- The closing disc of a vacuum valve. It lifts 18 without turning. Zero is the seat, valve shut.
- Seat: flat, round a 22.1 bore, in a chamber 38.6 across. Seal by an O-ring, 23.39 x 3.53, squeezed 20 to 25% to a metal stop. The ring must stay with the disc and trap no gas.
- Bellows: 33 outside, 22 bore, lower rim at 7, joined gas-tight. Room air inside.
- Guide: bronze bush inside the bellows, 16.15 hexagon bore, from 26 to 51. Air must pass through it.
- Stem end: a pad 12.8 across with its underside at 19.2 takes the push. A ring nut, M14 x 0.75 and 6 long under its head, seats at 31 and takes the pull.
- Push 1,030 N, pull 80 N, friction torque 0.33 N m.
- 150 °C bake; 800 a year.

Disc and guide post are one piece of 304, so there is no joint between them that could leak. It is turned and tapped, then the hexagon and the groove are milled.

- Disc: 35 x 5, leaving 1.8 to the chamber wall.
- Groove: a 60° dovetail, 2.75 deep with a 3.15 mouth. It holds the ring and squeezes it by 22% before the metal lands.
- Drop hole: 6.2 across and as deep as the groove. It lets the cutter in, vents both undercuts and takes a pick when the ring is changed.
- Weld lip: 33 across and 0.8 thick, on a 30.6 neck that sets it 1.2 clear of the disc.
- Post: hexagon 16 across flats, 0.15 under the bush. Its corners are turned to 17.6 so air passes along them. It has 5 in the guide when shut and 23 when open.
- Socket: 13.25 across and 11.8 deep, tapped for the top 8.5. The flats leave 1 mm outside the thread, enough for 80 N.

The part in FreeCAD (millimetres):

```python
"""Poppet."""

import math

import FreeCAD as App
import Part
from FreeCAD import Vector

EDGE = 0.3  # broken edges
BODY_Z = 35
BODY_H = 49
SEAT_H = 11.5
FLANGE_H = 12.7
BONNET_H = 10.8
FLANGE_Z = BODY_Z + BODY_H
BONNET_Z = FLANGE_Z + FLANGE_H
PITCH = 25.4 / 12
TURNS = 8.5
STROKE = TURNS * PITCH
NUT_Z = BONNET_Z + BONNET_H
MOUNT_L = 9.5
SEAT_Z = BODY_Z + SEAT_H
POPPET_D, POPPET_H = 35, 5
POPPET_RING = 23.39, 3.53  # AS568-213
DOVETAIL_R = sum(POPPET_RING) / 2
DOVETAIL_MOUTH, DOVETAIL_FLOOR, DOVETAIL_H, DOVETAIL_ANGLE, DOVETAIL_EDGE = 3.15, 6, 2.75, 60, 0.15
DROP_D = 6.2  # lets the dovetail cutter in, vents both undercuts and takes a pick for the O-ring
BELLOWS_D = 33
LIP_H, LIP_NECK_D, LIP_NECK_H = 0.8, 30.6, 1.2
POPPET_LIP = POPPET_H + LIP_NECK_H + LIP_H
POST_AF, POST_D, POST_FOOT = 16, 17.6, 0.5  # air passes along its turned-off corners
SWIVEL_D, SWIVEL_PITCH, SWIVEL_L, SWIVEL_TAP = 14, 0.75, 6, 8.5  # M14 x 0.75
SWIVEL_CORE_D = SWIVEL_D - SWIVEL_PITCH
SWIVEL_HEAD_H = 2.5
COLLAR_H = 2.5
TIP_H = 1
END_FLOAT = 0.3
PAD_H = 2
SWIVEL_Z = NUT_Z - MOUNT_L - STROKE - SWIVEL_HEAD_H  # the ring nut's seat; at full lift its head meets the fixed nut that the stem turns in
COLLAR_TOP = TIP_H + COLLAR_H
STEM_Z = SWIVEL_Z - SWIVEL_L - END_FLOAT - COLLAR_TOP
PAD_Z = STEM_Z - PAD_H
POST_TOP, SOCKET_FLOOR = SWIVEL_Z - SEAT_Z, PAD_Z - SEAT_Z


def turned(points):
    """The solid turned about the Z axis from a closed profile of (radius, height) points."""
    corners = [Vector(0, r, z) for r, z in points]
    face = Part.Face(Part.makePolygon(corners + corners[:1]))
    return face.revolve(Vector(0, 0, 0), Vector(0, 0, 1), 360)


# Flange, bellows lip and post, with the tapped socket
poppet = turned([
    (0, 0),
    (POPPET_D / 2 - EDGE, 0),
    (POPPET_D / 2, EDGE),
    (POPPET_D / 2, POPPET_H - EDGE),
    (POPPET_D / 2 - EDGE, POPPET_H),
    (LIP_NECK_D / 2, POPPET_H),
    (LIP_NECK_D / 2, POPPET_LIP - LIP_H),
    (BELLOWS_D / 2, POPPET_LIP - LIP_H),
    (BELLOWS_D / 2, POPPET_LIP),
    (POST_D / 2, POPPET_LIP),
    (POST_D / 2, POST_TOP - EDGE),
    (POST_D / 2 - EDGE, POST_TOP),
    (SWIVEL_D / 2, POST_TOP),
    (SWIVEL_D / 2, POST_TOP - SWIVEL_TAP),
    (SWIVEL_CORE_D / 2, POST_TOP - SWIVEL_TAP),
    (SWIVEL_CORE_D / 2, SOCKET_FLOOR),
    (0, SOCKET_FLOOR),
])

# Hexagon on the post
hex_z = POPPET_LIP + POST_FOOT
hex_r = POST_AF / 2 / math.cos(math.radians(30))
hex_points = [
    Vector(hex_r * math.cos(math.radians(60 * i)), hex_r * math.sin(math.radians(60 * i)), hex_z)
    for i in range(6)
]
hexagon = Part.Face(Part.makePolygon(hex_points + hex_points[:1])).extrude(Vector(0, 0, POST_TOP))
around = Part.makeCylinder(POST_D, POST_TOP, Vector(0, 0, hex_z))
poppet = poppet.cut(around.cut(hexagon))

# Dovetail groove, its mouth straight up to the sloping walls
mouth, floor = DOVETAIL_MOUTH / 2, DOVETAIL_FLOOR / 2
mouth_h = DOVETAIL_H - (floor - mouth) * math.tan(math.radians(DOVETAIL_ANGLE))
groove = turned([
    (DOVETAIL_R - mouth - DOVETAIL_EDGE, 0),
    (DOVETAIL_R + mouth + DOVETAIL_EDGE, 0),
    (DOVETAIL_R + mouth, DOVETAIL_EDGE),
    (DOVETAIL_R + mouth, mouth_h),
    (DOVETAIL_R + floor, DOVETAIL_H),
    (DOVETAIL_R - floor, DOVETAIL_H),
    (DOVETAIL_R - mouth, mouth_h),
    (DOVETAIL_R - mouth, DOVETAIL_EDGE),
])
poppet = poppet.cut(groove)
poppet = poppet.cut(Part.makeCylinder(DROP_D / 2, DOVETAIL_H, Vector(0, DOVETAIL_R, 0)))

result = poppet.removeSplitter()
Part.show(result)
```
